320,000 a year are needed of this bearing for the joints of a spring-balanced lamp arm, sixteen to a lamp. Two sit on each pivot, entering a channel-shaped link from either side. Measured from the link's middle plane, the channel's flanges are 1.5 mm thick, have 7 mm holes, and their outer faces lie at 10 mm on some links and 8 mm on others. Steel joint plates stand with their inner faces at 11 mm. The bearing must stay fast in the link, turn on a plain 4.94 mm steel shank, and rub on the plate under 350 N, because that friction holds the arm in place. A pivot carries up to 800 N across its axis; on some, a spring's hook pulls on the outside of the pair at the middle. It runs dry, indoors.

One piece can do all three jobs: bearing, spacer and friction face. I make it of brass C260, which runs dry on steel and can be cold headed. At this volume heading beats turning. The flange is upset, the barrel extruded, the knurl rolled and the bore reamed to 5 mm.

It is 11 mm long, so two of them meet at the middle plane and their outer faces touch the plates without loose washers. That one length suits both widths of link. The barrel is 7.06 mm over the knurl, a press fit in the 7 mm hole, with a tapered lead-in.

Half of 800 N on a 5 × 11 mm bore is 7.3 MPa. The flange is 11 mm across and 0.7 mm thick, and its 75.4 mm² face sees 350 / 75.4 = 4.6 MPa. Its underside is at 10.3 mm, 0.3 mm clear of the wider links. The paired barrels also give the spring's hook a round seat.

The part in FreeCAD (millimetres):

```python
"""Pivot bush. Knurled. Two are pressed through a link's flanges until they meet; they turn on the bolt, and their faces rub on the plates."""

import FreeCAD as App
import Part
from FreeCAD import Vector

PLATE_IN = 11
PIVOT_D = 5
SLEEVE_D = 7
SLEEVE_TIGHT = 0.06
FACE_D = 11
FACE_T = 0.7


def turned(*profile):
    """The profile (r, z) revolved about z."""
    points = [Vector(r, 0, z) for r, z in profile]
    face = Part.Face(Part.makePolygon(points + points[:1]))
    return face.revolve(Vector(0, 0, 0), Vector(0, 0, 1), 360)


def bush_profile(bore):
    r, face = (SLEEVE_D + SLEEVE_TIGHT) / 2, PLATE_IN - FACE_T
    return [(bore / 2, 0), (r - 0.3, 0), (r, 0.6), (r, face), (FACE_D / 2, face), (FACE_D / 2, PLATE_IN), (bore / 2, PLATE_IN)]


result = turned(*bush_profile(PIVOT_D))
Part.show(result)
```
